Three small parts of a robot car have to be fixed to its smooth plastic deck without screws, and I would like one pad to suit all of them. That makes 3,000 pads a year.

- A hobby servo stands on its base, 22.8 x 12.2 mm. It can stall at 0.15 N m about a vertical axis.
- Two infrared modules lie flat on boards of 14 x 32 mm. Their lamps hang 0.3 mm below the board's underside, partly over the deck, and must not touch it.
- The deck has slots. One, 9 mm long, lies crosswise under one end of the servo and starts 9.2 mm from the middle of its base. The infrared boards lie partly over others.

The pad should not show beyond any of the three. Learners fit it by hand in a dry classroom, with no glue to mix and no waiting.

Double-sided foam tape sticks at once and needs no tools. The servo's base sets the size: 22 x 12 mm stays just inside it, and the same pad turned lengthwise fits under a 14 mm wide infrared board.

The tape is 2 mm thick, which lifts the boards well past the 0.3 mm that their lamps hang down.

At a stall the servo twists the pad with 150 N mm. The slot under one end takes 1.8 x 9 mm from the pad's hold on the deck. Over the rest of the rectangle the twist gives a shear of about 150 x 13.1 / 11,900 = 0.17 MPa at the corners. Foam tape should hold that, but a sideways knock high on the servo would peel it, so this remains the weak point.

A steel-rule die cuts the pads from the roll. The corners are rounded to 1 mm.

The part in build123d (millimetres):

```python
"""Foam pad."""

from build123d import *

PAD_T = 2
PAD_L, PAD_W, PAD_R = 22, 12, 1

with BuildPart() as pad:
    with BuildSketch():
        RectangleRounded(PAD_L, PAD_W, PAD_R)
    extrude(amount=PAD_T)

result = pad.part
```
